The left upper arm of a robot is two half shells round two drives. Design the rear one. Datum: centre of the shoulder's roll joint; x outward, y backward, z up.

- Front half: meets at y 0; tapped M4 at (x, z) 49, -58 and -25, -68.
- Roll drive: 106 mm diameter, back at y 19; tapped M4 from y 9, under a cover with clearance holes, at x ±45.3, z -18.8 and x ±18.8, z 45.3.
- Bearing axle: 23 mm foot at y 35 on the roll axis, one M5 screw. A yoke cheek swings behind it from y 36, radius 47, over 115°.
- Yaw drive: z -128 to -88, axis at x 12, body 79 and nose 51 diameter; two M3 at y 14, x 45.7 and -21.7. The elbow turns below z -143.
- A 4 mm lead with flat XT30 (2+2) plugs, which pass a 7 x 16 mm slot, comes in past the roll axis and leaves beside the yaw drive.

Peaks: 60 Nm roll, 21 Nm yaw. 100 a year.

Two drives at right angles have to sit square in a thin shell, so it is milled from 6061-T6: inside, outside and at the yaw end.

The top is a drum of 56 mm radius whose back lies at y 35, 1 mm from the cheek. A scoop below it lets the cheek swing. The bearing axle sits in a 0.8 mm recess on a 4 mm wall. Four pillars reach in to the roll drive's back, so its screws pull on solid metal.

At the bottom a 4 mm wall carries the yaw drive, with half of its 51.1 mm pilot bore. Below the wall the shell is hollow again, as room for the lead's loop.

A curved slot, 12 mm wide, runs round the roll axis through the drum's back, so the lead can follow the swing. A slot 7 mm wide and 16 mm long passes it by the yaw drive, which covers part of the slot, so the plug goes through before the drive is in. Elsewhere stepped pockets leave 2 mm walls. The tie screws' heads sink to y 25, in bores with 1.5 mm of wall, and hollow-dowel seats line up the halves.

CAD program (CadQuery, mm):

```python
"""Left upper arm rear."""

import math
import cadquery as cq

UPPER = 143                 # roll axis to yaw seam, in thigh and arm
ARM_OUT = 12                # the arm's axis lies outside its roll axis
CLEAR = {3: 3.4, 4: 4.5, 5: 5.5}
COUNTERBORE = 8
SINK = 2.24                 # countersunk head, ISO 10642, in thread diameters
SLIP = 0.03
DOWEL_SEAT = 3.6
PILOT_PLAY = 0.1
WALL = 2
CORNER = 5.5
DEEP_CORNER = 7.5
ROLL_LENGTH, ROLL_CIRCLE = 50, 98
YAW_BODY, YAW_CIRCLE, YAW_NOSE = 79, 73, 51
MOUNT_WALL = 4                           # of the link that a drive is screwed to
SEAT_PLAY, SEAT_HEIGHT = 0.6, 8          # the recess round a drive that stands across a half shell
STUB = 23
STUB_RECESS = 0.8
STUB_SCREW = 5
CABLE_SLOT = (7, 9)
DRUM_R, DRUM_HALF = 56, 35
ROLL_FACE = MOUNT_WALL - DRUM_HALF
REAR_FACE = ROLL_FACE + ROLL_LENGTH
SCOOP_R, SCOOP_STEP = 57, 2.5
SCOOP_TOP, SCOOP_LINES = 68, (286, 358)
YAW_FACE, YAW_GAP = -128, 1
CABLE_WAY, CABLE_NOTCH = (27, 39), 5     # radii of the cable's slot in the drum, and its notch above the yaw wall
CABLE_ANGLES = (80, 205)
ARM_SECTION, ARM_TOP_SECTION = (44, 26, 22, 48), (44, 37.5, 31, 48)
STEPS = (24.5, 31, 34, 38, 42, 46)       # depths of the pockets
TIES, TIE_SEAT = [(49, -58), (-25, -68)], 25


def polar(r, angle, centre=(0, 0)):
    return centre[0] + r * math.cos(math.radians(angle)), centre[1] + r * math.sin(math.radians(angle))


def side_view(y):
    """A workplane across the roll axis; x and z are its axes, and holes run to the rear."""
    return cq.Workplane("XZ", origin=(0, y, 0))


def top_view(z):
    """A workplane across the yaw axis; holes run down."""
    return cq.Workplane("XY", origin=(ARM_OUT, 0, z))


def octagon(section, inset=0):
    side, flat, front, depth = section
    slant = inset * math.tan(math.pi / 8)
    quarter = [(side - inset, flat - slant), (front - slant, depth - inset)]
    half = quarter + [(-x, y) for x, y in quarter[::-1]]
    return half + [(-x, -y) for x, y in half]


def bar(a, b, width):
    """A round-ended bar through the whole depth of the shell."""
    middle = ((a[0] + b[0]) / 2, (a[1] + b[1]) / 2)
    angle = math.degrees(math.atan2(b[1] - a[1], b[0] - a[0]))
    return side_view(0).pushPoints([middle]).slot2D(math.dist(a, b) + width, width, angle).extrude(-60).val()


def hairpin(y, r, start, end, reach=300):
    """An arc counter-clockwise from start to end, closed by its two tangents."""
    a, b = polar(r, start), polar(r, end)
    return (
        side_view(y)
        .moveTo(*a)
        .threePointArc(polar(r, (start + end) / 2), b)
        .lineTo(*polar(reach, end + 90, b))
        .lineTo(*polar(2 * reach, (start + end) / 2 + 180))
        .lineTo(*polar(reach, start - 90, a))
        .close()
        .val()
    )


def phase(z):
    return math.atan2(z.imag, z.real)


def turned(angle):
    return complex(math.cos(angle), math.sin(angle))


def track(a, m, b):
    """The line or arc through three points (complex numbers), as t -> (point, normal to its left), and q -> distance."""
    sweep = 2 * phase((b - m) / (m - a))
    if abs(sweep) < 2e-3:
        return (lambda t: (a + (b - a) * t, 1j * (b - a) / abs(b - a)),
                lambda q: abs(a + (b - a) * min(max(((q - a) / (b - a)).real, 0), 1) - q))
    centre = (a * turned(sweep) - b) / (turned(sweep) - 1)
    spoke = a - centre
    return (lambda t: (centre + spoke * turned(sweep * t), -math.copysign(1, sweep) * spoke / abs(spoke) * turned(sweep * t)),
            lambda q: abs(abs(q - centre) - abs(spoke)) if 0 <= phase((q - centre) / spoke) / sweep <= 1 else min(abs(q - a), abs(q - b)))


def tracks(wire):
    """A closed wire as lines and arcs, counter-clockwise, with a fan of normals at each corner that turns right."""
    loose = []
    for edge in wire.Edges():
        length, kind = edge.Length(), edge.geomType()
        if length <= 1e-3:
            continue
        count = 1 if kind == "LINE" else math.ceil(length / (2 * edge.radius() if kind == "CIRCLE" else 30))
        points = [complex(p.x, p.z) for p in edge.positions([k / (2 * count) for k in range(2 * count + 1)])]
        loose += [points[k:k + 3] for k in range(0, 2 * count, 2)]
    chain = [loose.pop()]
    while loose:
        k, way = min(((k, way) for k in range(len(loose)) for way in (1, -1)),
                     key=lambda kw: abs(loose[kw[0]][::kw[1]][0] - chain[-1][2]))
        chain.append(loose.pop(k)[::way])
    if sum((a.conjugate() * m + m.conjugate() * b).imag for a, m, b in chain) < 0:
        chain = [three[::-1] for three in chain[::-1]]
    chain, out = [track(*three) for three in chain], []
    for (spot, gap), (following, _) in zip(chain, chain[1:] + chain[:1]):
        (corner, normal), turn = spot(1), phase(following(0)[1] / spot(1)[1])
        out.append((spot, gap))
        if turn < -1e-4:
            out.append((lambda t, p=corner, n=normal, a=turn: (p, n * turned(a * t)), None))
    return out


def eased(room, radius, wall, y):
    """What a cutter of that radius clears of a pocket, leaving a wall: closed wires at y."""
    edges = [t for face in room.Faces() for t in tracks(face.outerWire())]
    reach, runs = radius + wall, []

    def at(spot, t, off):
        point, normal = spot(t)
        return point + normal * off

    def free(spot, t):
        centre = at(spot, t, reach)
        return all(gap(centre) > reach - 1e-10 for _, gap in edges if gap)

    for spot, _ in edges:       # the stretches that the cutter can touch
        count = 4 + int(abs(at(spot, 0, reach) - at(spot, 1, reach)))
        marks, was = [], False
        for k in range(count + 1):
            if free(spot, k / count) != was:
                lo, hi = max(k - 1, 0) / count, k / count
                for _ in range(40 * bool(k)):
                    middle = (lo + hi) / 2
                    lo, hi = (middle, hi) if free(spot, middle) == was else (lo, middle)
                marks, was = marks + [hi], not was
        marks += [1] * was
        runs += [(spot, t0, t1) for t0, t1 in zip(marks[::2], marks[1::2])
                 if abs(at(spot, t0, reach) - at(spot, t1, reach)) > 0.05]

    wires = []
    while runs:                 # joined by arcs of the cutter's own radius
        loop = [runs.pop()]
        while True:
            tip = at(loop[-1][0], loop[-1][2], reach)
            near = min(runs + loop[:1], key=lambda run: abs(at(run[0], run[1], reach) - tip))
            if near is loop[0]:
                break
            loop.append(runs.pop(runs.index(near)))
        bows = []
        for (spot, t0, t1), (following, u0, _) in zip(loop, loop[1:] + loop[:1]):
            end, centre = at(spot, t1, wall), at(spot, t1, reach)
            turn = phase(following(u0)[1] / spot(t1)[1])
            bows += [(at(spot, (t0 + t1) / 2, wall), end),
                     (centre + (end - centre) * turned((turn + 2 * math.pi * (turn < -1)) / 2), at(following, u0, wall))]
        bows = [bow for bow, before in zip(bows, bows[-1:] + bows) if abs(bow[1] - before[1]) > 0.03]
        sides = []
        for (m, b), (_, a) in zip(bows, bows[-1:] + bows):
            start, middle, end = [cq.Vector(p.real, y, p.imag) for p in (a, m, b)]
            if abs(((m - a) / (b - a)).imag * abs(b - a)) > 1e-4:
                sides.append(cq.Edge.makeThreePointArc(start, middle, end))
            else:
                sides.append(cq.Edge.makeLine(start, end))
        wires.append(cq.Wire.assembleEdges(sides))
    return wires


# the rear half of the arm
top, end = octagon(ARM_TOP_SECTION), YAW_GAP - UPPER
body = (
    top_view(0)
    .polyline(top).close()
    .workplane(offset=-62)
    .polyline(top).close()
    .workplane(offset=end + 62)
    .polyline(octagon(ARM_SECTION)).close()
    .loft(ruled=True)
    .intersect(cq.Workplane("XY").box(300, 60, 300, centered=(True, False, True)))
)

# scoop in which the yoke's cheek swings
depth = ARM_SECTION[3]
head_r = SCOOP_TOP + (SCOOP_TOP - SCOOP_R) / (depth - DRUM_HALF - SCOOP_STEP)
scoop = cq.Solid.makeLoft(
    [
        hairpin(DRUM_HALF, SCOOP_R, *SCOOP_LINES),
        hairpin(DRUM_HALF + SCOOP_STEP, SCOOP_R, *SCOOP_LINES),
        hairpin(depth + 1, head_r, *SCOOP_LINES),
    ],
    True,
)
body = body.cut(cq.Workplane(obj=scoop))

# the slim arm leaves the drum with a fillet
inner = ARM_OUT - ARM_SECTION[0]
fillet_x = inner - DEEP_CORNER
fillet_z = -math.sqrt((DRUM_R + DEEP_CORNER) ** 2 - fillet_x ** 2)
lean = math.degrees(math.atan2(-fillet_z, -fillet_x))
drum = (
    side_view(0)
    .moveTo(DRUM_R, 0)
    .threePointArc(polar(DRUM_R, 90 + lean / 2), polar(DRUM_R, 180 + lean))
    .threePointArc(polar(DEEP_CORNER, lean / 2, (fillet_x, fillet_z)), (inner, fillet_z))
    .close()
    .extrude(-DRUM_HALF)
)
body = body.union(drum)

# cores of the bosses for the screws that tie two half shells, run into the nearest wall
lobes = [bar(spot, (math.copysign(70, spot[0]), spot[1]), 7) for spot in TIES]
# they bear on the drive's lugs
pillars = [bar(polar(ROLL_CIRCLE / 2, a), polar(1.3 * ROLL_CIRCLE / 2, a), 6) for a in (-22.5, 67.5, 112.5, 202.5)]

# a stepped pocket that follows the body's outside at the wall's thickness
shell = body
depths = (0, REAR_FACE, *STEPS)
for start, end in zip(depths, depths[1:]):
    low, high = YAW_FACE - WALL, 70
    within = side_view(end + WALL - 0.5).center(0, (low + high) / 2).rect(140, high - low).val()
    keep = lobes + pillars if start else lobes
    room = cq.Face.makeFromWires(within).intersect(body.val()).cut(*keep).clean()
    for wire in eased(room, CORNER, WALL, start):
        pocket = cq.Solid.extrudeLinear(wire, [], cq.Vector(0, end - start, 0))
        shell = shell.cut(cq.Workplane(obj=pocket))

# screws into the roll drive's rear, and the stub axle's recess
drum_face = cq.Workplane("ZX", origin=(0, DRUM_HALF, 0))
shell = (
    shell.copyWorkplane(drum_face)
    .pushPoints([polar(ROLL_CIRCLE / 2, a) for a in (-112.5, -22.5, 22.5, 112.5)])
    .cskHole(CLEAR[4], SINK * 4, 90, DRUM_HALF - REAR_FACE)
    .copyWorkplane(drum_face)
    .hole(STUB, STUB_RECESS)
    # the countersink of its screw behind the wall
    .copyWorkplane(side_view(DRUM_HALF - MOUNT_WALL))
    .cskHole(CLEAR[STUB_SCREW], SINK * STUB_SCREW, 90, MOUNT_WALL)
)

# the cable's slot in the drum
r0, r1 = CABLE_WAY
a0, a1 = CABLE_ANGLES
middle, half = (r0 + r1) / 2, (r1 - r0) / 2
cable_way = (
    side_view(DRUM_HALF)
    .moveTo(*polar(r1, a0))
    .threePointArc(polar(r1, (a0 + a1) / 2), polar(r1, a1))
    .threePointArc(polar(half, a1 + 90, polar(middle, a1)), polar(r0, a1))
    .threePointArc(polar(r0, (a0 + a1) / 2), polar(r0, a0))
    .threePointArc(polar(half, a0 - 90, polar(middle, a0)), polar(r1, a0))
    .close()
    .extrude(DRUM_HALF - REAR_FACE)
)
shell = shell.cut(cable_way)

# tie screws, with reamed counterbores for the hollow dowels across the seam
shell = (
    shell.copyWorkplane(side_view(0))
    .pushPoints(TIES)
    .hole(CLEAR[4], TIE_SEAT)
    .copyWorkplane(side_view(TIE_SEAT))
    .pushPoints(TIES)
    .hole(COUNTERBORE, 35)
    .copyWorkplane(side_view(0))
    .pushPoints(TIES)
    .hole(4 + 2 + SLIP, DOWEL_SEAT)
)

# the yaw drive's seat, pilot bore and screw holes
shell = (
    shell.copyWorkplane(top_view(YAW_FACE + SEAT_HEIGHT))
    .hole(YAW_BODY + SEAT_PLAY, SEAT_HEIGHT)        # T-slot cut that frees the drive's seat
    .copyWorkplane(top_view(YAW_FACE))
    .hole(YAW_NOSE + PILOT_PLAY, MOUNT_WALL)
    .copyWorkplane(top_view(YAW_FACE))
    .pushPoints([polar(YAW_CIRCLE / 2, a) for a in (22.5, 157.5)])
    .hole(CLEAR[3], MOUNT_WALL)
)

# under the yaw drive, for the cable's loop
loop_room = (
    top_view(-UPPER)
    .polyline(octagon(ARM_SECTION, WALL))
    .close()
    .extrude(UPPER + YAW_FACE - MOUNT_WALL)
    .edges("|Z")
    .fillet(8)
)
shell = shell.cut(loop_room)

# through the wall that carries a drive, and a little way up beside the drive
width, run = CABLE_SLOT
cable_slot = (
    top_view(YAW_FACE - MOUNT_WALL)
    .pushPoints([polar(YAW_BODY / 2 + 4 - run / 2, 45)])
    .slot2D(run + width, width, 45)
    .extrude(CABLE_NOTCH + MOUNT_WALL)
)

result = shell.cut(cable_slot)
```
